- Fixed frame of a linear axis with 1 m stroke; 1000 a year.
- Datum: bed z = 0, centre x = 0, drive end y = 0.
- Bed: M6 from below or M4 from above at x ±34, every 100 mm from y = 25 to 1125; 5 mm dowels at x = 34, y = 75 and 1075.
- End plates at y = 0 and 1192: M4 at x ±34, z = 7.5 and 30.5; 4 mm dowels at x ±34, z = 19.
- Carriage: 46 wide, underside at z = 8.5. Its nut flange is 48 in diameter about z = 41.5.
- It runs on two hardened bars, 9 high and 5 deep, centred at z = 15.5, inner faces at x ±24.
- Side covers: 1.5 mm tongues, outer face x ±27.5, bottom z = 26.5, thicker above z = 36.7.
- Load: 863 N sideways with 77 Nm of roll. 0 to 40 °C. Width up to 100.

The section is constant over 1192 mm, so I extrude it in 6063-T6 and mill only what must be accurate: sole, ends, bar seats and cover grooves.

The channel is 48 mm wide, 1 mm clear of the carriage on each side, and its floor at 7.5 mm leaves 1 mm below. The top stops at 36.5 mm, where the round flange has narrowed enough to pass with 0.5 mm a side.

Each wall is 17 mm thick because it holds both a bar and the bed screws. The seat ends at x = 29 and the M6 thread begins at x = 31, leaving 2 mm of metal. The seats are 8.97 mm high for a 9 mm bar, and aluminium is rolled over the bar's edges, so no screws are needed along the track.

Two reliefs 1 mm deep leave three bands of the sole to bear on the bed. The cover grooves are 1.7 mm wide and 10 mm deep, which keeps the covers upright.

The model, in build123d:

```python
"""Base."""

import math
from collections import namedtuple
from build123d import *

LENGTH = 1218
WIDTH = 82
DIE_R = 0.4  # corners of the extrusions
PLATE_T = 13
PLATE_SCREW_Z = (7.5, 30.5)
PLATE_SINK = 4.4
DOWEL_D, DOWEL_L, DOWEL_IN, DOWEL_Z = 4, 12, 7, 19  # two ISO 2338 m6 locate each plate on the base
DOWEL_TIGHT, DOWEL_PLAY = 0.02, 0.01  # in the base and in the plate
BASE_L, BASE_H = LENGTH - 2 * PLATE_T, 36.5
LEDGE_CHAMFER = 1.3
FLANK_Z, FLANK_DEPTH = (9, 23), 0.8
CHANNEL_W, FLOOR_Z, FLOOR_CHAMFER = 48, 7.5, 1
SOLE_RELIEF_X, SOLE_RELIEF = (8, 26), 1
HOLE_ROW_X, HOLE_FIRST, HOLE_PITCH, HOLE_COUNT = 34, 25, 100, 12
ROW_Z = 15.5
RACE_H, RACE_T, RACE_TIGHT, SEAT_STOCK = 9, 5, 0.03, 0.5
RACE_SEAT = (ROW_Z - (RACE_H - RACE_TIGHT) / 2, ROW_Z + (RACE_H - RACE_TIGHT) / 2)
RACE_CHAMFER = 0.8
FURROW_AT = 1
FURROW_DEPTH = RACE_CHAMFER / math.sqrt(2)  # the roller's furrow gives the lip its metal
WALL_X = 27.5
TONGUE_T, TONGUE_H, TONGUE_PLAY = 1.5, 10, 0.2  # its round tip drops into a milled groove, which keeps the cover upright
GROOVE_X = (WALL_X - TONGUE_T - TONGUE_PLAY / 2, WALL_X + TONGUE_PLAY / 2)
CLEAR = {3: 3.4, 4: 4.5, 5: 5.5}  # ISO 273, medium
SIDES = (1, -1)
Holes = namedtuple("Holes", "at into d depth tap sink through", defaults=(None, None, False))
UP = (0, 0, 1)
AHEAD = (0, 1, 0)
BACK = (0, -1, 0)


def plate_holes(way):
    return Holes([(s * HOLE_ROW_X, -way * PLATE_T, z) for s in SIDES for z in PLATE_SCREW_Z], (0, way, 0), CLEAR[4], PLATE_T, sink=(8, PLATE_SINK), through=True)


def plate_dowels(way):
    return Holes([(s * HOLE_ROW_X, 0, DOWEL_Z) for s in SIDES], (0, -way, 0), DOWEL_D + DOWEL_PLAY, DOWEL_L - DOWEL_IN + 1.5)  # reamed


HOLE_Y = [HOLE_FIRST + k * HOLE_PITCH for k in range(HOLE_COUNT)]
MOUNT_HOLES = Holes([(s * HOLE_ROW_X, y, 0) for s in SIDES for y in HOLE_Y[::s]], UP, 5, BASE_H, (6, 15), through=True)
BASE_DOWELS = Holes([(HOLE_ROW_X, y, 0) for y in (HOLE_Y[0] + HOLE_PITCH / 2, HOLE_Y[-1] - HOLE_PITCH / 2)], UP, 5, 9)  # 5 H7 for ISO 2338
BASE_END_TAPS = [Holes([(x, y, z) for x, _, z in plate_holes(1).at], way, 3.3, 16, (4, 13)) for y, way in ((0, AHEAD), (BASE_L, BACK))]
BASE_END_DOWELS = [Holes([(x, y, z) for x, _, z in plate_dowels(1).at], way, DOWEL_D - DOWEL_TIGHT, DOWEL_IN + 1.5) for y, way in ((0, AHEAD), (BASE_L, BACK))]  # reamed
FOOT = (Align.CENTER, Align.CENTER, Align.MIN)


def drill(*sets):
    """Cuts sets of holes into the piece that is being built."""
    for holes in sets:
        with Locations(*[Plane(at, z_dir=holes.into) for at in holes.at]):
            for d, depth in filter(None, ((holes.d, holes.depth), holes.tap, holes.sink)):
                Cylinder(d / 2, depth, align=FOOT, mode=Mode.SUBTRACT)
            if not holes.through:
                with Locations((0, 0, holes.depth)):
                    Cone(holes.d / 2, 0, 0.3 * holes.d, align=FOOT, mode=Mode.SUBTRACT)


def across(y):
    """The sketch plane across the module at y; it extrudes toward the drive end."""
    return Plane.XZ.offset(-y)


def both_sides(half):
    return half + [(-x, z) for x, z in reversed(half)]


def outline(corners, outside_r, inside_r):
    """A face through anticlockwise corners, with its outside and inside corners rounded."""
    turns = zip(corners[-1:] + corners, corners, corners[1:] + corners[:1])
    inside = [Vector(b) for a, b, c in turns if (Vector(b) - Vector(a)).cross(Vector(c) - Vector(b)).Z < 0]
    outside = [Vector(c) for c in corners if Vector(c) not in inside]
    with BuildSketch() as face:
        Polygon(*corners, align=None)
        for spots, radius in ((inside, inside_r), (outside, outside_r)):
            fillet([v for v in face.vertices() if Vector(v) in spots], radius)
    return face.sketch


def seat_tracks(face_x, way, y_from, y_to, rolled):
    """Mills the two track seats into the walls at face_x, outward or inward by way; rolled: with the lips that lock the tracks in."""
    low, high = RACE_SEAT
    with Locations(*[(s * face_x, (y_from + y_to) / 2, low) for s in SIDES]):
        Box(2 * RACE_T, y_to - y_from, high - low, align=FOOT, mode=Mode.SUBTRACT)
    if rolled:
        edge, furrow = RACE_H / 2, RACE_H / 2 + FURROW_AT
        lip = [(0, edge - RACE_CHAMFER), (RACE_CHAMFER, edge), (0, edge)]
        vee = [(0, furrow - FURROW_DEPTH), (FURROW_DEPTH, furrow), (0, furrow + FURROW_DEPTH)]
        for corners, mode in ((lip, Mode.ADD), (vee, Mode.SUBTRACT)):
            with BuildSketch(across(y_to)) as shapes:
                for s in SIDES:
                    for k in SIDES:
                        Polygon(*[(s * (face_x + way * x), ROW_Z + k * z) for x, z in corners][::s * k * way], align=None)
            extrude(shapes.sketch, y_to - y_from, BACK, mode=mode)


def base_section(stock=0.0):
    """stock: what the extrusion has on its sole. Its track seats are milled wider."""
    edge, wall, seat_low, seat_high = WIDTH / 2, CHANNEL_W / 2, RACE_SEAT[0] + SEAT_STOCK, RACE_SEAT[1] - SEAT_STOCK
    (pad, foot), (low, high) = SOLE_RELIEF_X, FLANK_Z
    return outline(both_sides([
        (pad - stock, -stock), (pad + SOLE_RELIEF, SOLE_RELIEF), (foot - SOLE_RELIEF, SOLE_RELIEF), (foot + stock, -stock), (edge, -stock),
        (edge, low), (edge - FLANK_DEPTH, low + FLANK_DEPTH), (edge - FLANK_DEPTH, high - FLANK_DEPTH), (edge, high),
        (edge, BASE_H - LEDGE_CHAMFER), (edge - LEDGE_CHAMFER, BASE_H), (wall, BASE_H),
        (wall, seat_high), (wall + RACE_T - SEAT_STOCK, seat_high), (wall + RACE_T - SEAT_STOCK, seat_low), (wall, seat_low),
        (wall, FLOOR_Z + FLOOR_CHAMFER), (wall - FLOOR_CHAMFER, FLOOR_Z)]), DIE_R, DIE_R)


rolled = True

with BuildPart() as base:
    extrude(Plane.XZ * base_section(), BASE_L, AHEAD)
    seat_tracks(CHANNEL_W / 2, 1, 0, BASE_L, rolled)
    with Locations(*[(s * sum(GROOVE_X) / 2, BASE_L / 2, BASE_H - TONGUE_H) for s in SIDES]):  # grooves for the side covers
        Box(TONGUE_T + TONGUE_PLAY, BASE_L, TONGUE_H, align=FOOT, mode=Mode.SUBTRACT)
    drill(MOUNT_HOLES, BASE_DOWELS, *BASE_END_TAPS, *BASE_END_DOWELS)

result = base.part
```
